Two warm servo motors stand on a robot's moving slide, and this piece covers them and their cables from above; 400 are needed a year. Measure a from the outer edge of the slide's 15 mm deck, b from one side and heights from its underside: the deck is 229 × 211 mm, a plate stands at a = 230, and M4 threads lie 7.5 mm up, in the outer edge at b = 45, in the side b = 0 at a = 111 and in the side b = 211 at a = 160. One motor, 60 mm square, rises to 258 mm at a = 139, b = 60, with cables on its outer face; the other, 80 mm square, lies along a at b = 151, 68 mm up, and sticks out 61 mm past the deck. A 65 mm chain bracket, whose top is 42 mm up, comes in over the side b = 211 at a = 78. Under it a tongue of the deck, 54 mm wide and 71 mm at its rounded root, sticks out 24 mm past that side.

Neither motor fits inside a reasonable box, so the cover lets both out. The upright motor passes through a window 64 mm wide, 2 mm clear on each side. The window runs on down the roof's slope, so that the motor's cables can drop in without touching the edge. The lying motor leaves through the outer end, which is closed over less than half of its width.

I use 1.5 mm DC01, laser-cut and bent. The walls lie against the deck's edges, where three M4 screws hold them, and the cover lifts straight off. The roof is 168 mm above the deck's underside. Its three slopes stiffen the thin sheet.

A 72 mm notch in one side, open at the bottom, passes the deck's tongue and the 65 mm chain bracket with its cables. Slanted slots, 4 mm wide, in both sides let the motors' heat out. The cut edges near the cables are deburred and rounded before powder coating, as the coat draws back from a sharp edge.

CAD program (CadQuery, mm):

```python
"""Runner slide cover.

With the brief's a, b and height: x = a - 375, y = 25 - b, z = height + 524. Sizes in v are b - 25.
"""

import math
import cadquery as cq

CLEAR = {3: 3.4, 4: 4.5, 5: 5.5, 6: 6.6, 8: 9, 10: 11}
PLATE_T = 15  # the deck's thickness
VENT_W = 4
MODULE = 2
PINION_TEETH = 32
PINION_R = MODULE * PINION_TEETH / 2
RACK_X = -204
RUNNER = -1
SLIDE_V = (-25, 186)
DECK_X, DECK_Z = -375, 524
CROSS_DRIVE = (RACK_X - PINION_R, 35)
COVER_X, COVER_V, COVER_Z, COVER_T = (-376.5, -150), (-26.5, 187.5), (524, 656, 692), 1.5
COVER_RIDGE = (-251, -7, 167)  # where the flat of the roof begins in x, and its two edges in v
COVER_CABLE_WAY = 35  # the motor's window runs this far down the roof's slope, clear of its two cables
CROSS_CHAIN_X = -297
X, Y = cq.Vector(1, 0, 0), cq.Vector(0, 1, 0)


def slots(plane, depth, lines, width):
    """Slots between the centres of their round ends, extruded by depth to both sides of the plane."""
    sketch = cq.Workplane(plane)
    for (u0, v0), (u1, v1) in lines:
        length = math.hypot(u1 - u0, v1 - v0) + width
        angle = math.degrees(math.atan2(v1 - v0, u1 - u0))
        sketch = sketch.pushPoints([((u0 + u1) / 2, (v0 + v1) / 2)]).slot2D(length, width, angle)
    return sketch.extrude(depth, both=True)


def folded(t, inside, *panels):
    """Bent sheet from the sharp-cornered convex panels of its outer skin, around a point inside.
    A panel hangs by a bend on the first earlier one whose edge it shares; other shared edges are seams.
    The bends' inner radius is t."""
    panels = [[cq.Vector(*p) for p in panel] for panel in panels]
    metal = []
    for p in panels:
        normal = (p[1] - p[0]).cross(p[2] - p[1]).normalized()
        metal.append(normal * math.copysign(1, normal.dot(inside - p[0])))

    # how far each edge is cut back; edge n runs from corner n - 1 to corner n
    cuts, bends = [[0] * len(p) for p in panels], []
    for k, child in enumerate(panels):
        hung = False
        for j, parent in enumerate(panels[:k]):
            for m in range(len(child)):
                start, along = child[m - 1], (child[m] - child[m - 1]).normalized()
                for n in range(len(parent)):
                    if max((p - start).cross(along).Length for p in (parent[n - 1], parent[n])) > 1e-4:
                        continue
                    half = math.tan(metal[j].getAngle(metal[k]) / 2)
                    if hung:
                        cut = t * half + 0.2
                    else:
                        cut = 2 * t * half
                        bends.append((j, n, k, m))
                        hung = True
                    cuts[j][n] = cuts[k][m] = cut

    trimmed = []
    for panel, cut in zip(panels, cuts):
        corners = []
        for i, p in enumerate(panel):
            following = (i + 1) % len(panel)
            before, after = (p - panel[i - 1]).normalized(), (panel[following] - p).normalized()
            shift = after * cut[i] - before * cut[following]
            corners.append(p + shift * (1 / before.cross(after).Length))
        trimmed.append(corners)

    solids = [
        cq.Solid.extrudeLinear(cq.Wire.makePolygon(corners, close=True), [], m * t)
        for corners, m in zip(trimmed, metal)
    ]
    for j, n, k, m in bends:
        here, end = trimmed[j][n - 1], trimmed[j][n]
        along = (end - here).normalized()
        span = sorted((p - here).dot(along) for p in (trimmed[k][m - 1], trimmed[k][m]))
        a = here + along * max(0, span[0])
        b = here + along * min((end - here).Length, span[1])
        profile = cq.Wire.makePolygon([a, b, b + metal[j] * t, a + metal[j] * t], close=True)
        centre, hinge = here + metal[j] * (2 * t), metal[j].cross(metal[k]).normalized()
        angle = math.degrees(metal[j].getAngle(metal[k]))
        solids.append(cq.Solid.revolve(profile, [], angle, centre, centre + hinge))
    return cq.Workplane(obj=solids[0].fuse(*solids[1:]).clean())


def slide_cover_screws(side):
    z = DECK_Z + PLATE_T / 2
    return [
        (cq.Vector(DECK_X, side * 20, z), X * -1),
        (cq.Vector(-215, side * SLIDE_V[1], z), Y * side),
        (cq.Vector(-264, side * SLIDE_V[0], z), Y * -side),
    ]


side = RUNNER

(x0, x1), (z0, eaves, top), t = COVER_X, COVER_Z, COVER_T
(a, b), (ridge, c, d) = (side * v for v in COVER_V), (COVER_RIDGE[0], side * COVER_RIDGE[1], side * COVER_RIDGE[2])
motor, near, high = side * CROSS_DRIVE[1], min(a, b), min(c, d)

cover = folded(
    t,
    cq.Vector(ridge, motor, eaves),
    # the roof: its flat, the slope at the end and the two at the sides
    [(ridge, c, top), (x1, c, top), (x1, d, top), (ridge, d, top)],
    [(ridge, c, top), (ridge, d, top), (x0, b, eaves), (x0, a, eaves)],
    [(ridge, c, top), (x1, c, top), (x1, a, eaves), (x0, a, eaves)],
    [(ridge, d, top), (x1, d, top), (x1, b, eaves), (x0, b, eaves)],
    # the walls
    [(x0, a, z0), (x0, side * 70, z0), (x0, side * 70, eaves), (x0, a, eaves)],
    [(x0, a, z0), (x1, a, z0), (x1, a, eaves), (x0, a, eaves)],
    [(x0, b, z0), (x1, b, z0), (x1, b, eaves), (x0, b, eaves)],
)

# the motor's window, in the flat and down the slope
cover = cover.cut(
    cq.Workplane("XY", origin=(ridge - 5, motor, top - 8))
    .box(CROSS_DRIVE[0] + 33 - (ridge - 5), 64, 8, centered=(False, True, False))
)
slope = cq.Plane(origin=(ridge, motor, top), xDir=(0, 1, 0), normal=(eaves - top, 0, ridge - x0))
cover = cover.cut(
    cq.Workplane(slope).center(0, COVER_CABLE_WAY / 2).rect(64, COVER_CABLE_WAY).extrude(3, both=True)
)

# vents in the walls and in the roof
vents = [((x, 637), (x + 54, 587)) for x in (-357, -315, -273, -231)]
vents += [((-357, 598), (-345, 587)), ((-189, 637), (-178, 627))]
cover = cover.cut(slots(cq.Plane.named("XZ"), 200, vents, VENT_W))
roof = cq.Plane(origin=(0, near, eaves), xDir=(1, 0, 0), normal=(0, eaves - top, high - near))
cover = cover.cut(slots(roof, 3, [((x + 12, 11), (x, 29)) for x in (-232, -210, -188)], 3))

# for the chain bracket
cover = cover.cut(
    cq.Workplane("XY", origin=(CROSS_CHAIN_X, near, (z0 - 10 + 578) / 2))
    .box(72, 4, 578 - (z0 - 10))
    .edges("|Y")
    .fillet(4)
)

for point, way in slide_cover_screws(side):
    cover = cover.cut(cq.Workplane(obj=cq.Solid.makeCylinder(CLEAR[4] / 2, t, point, way)))

result = cover
```
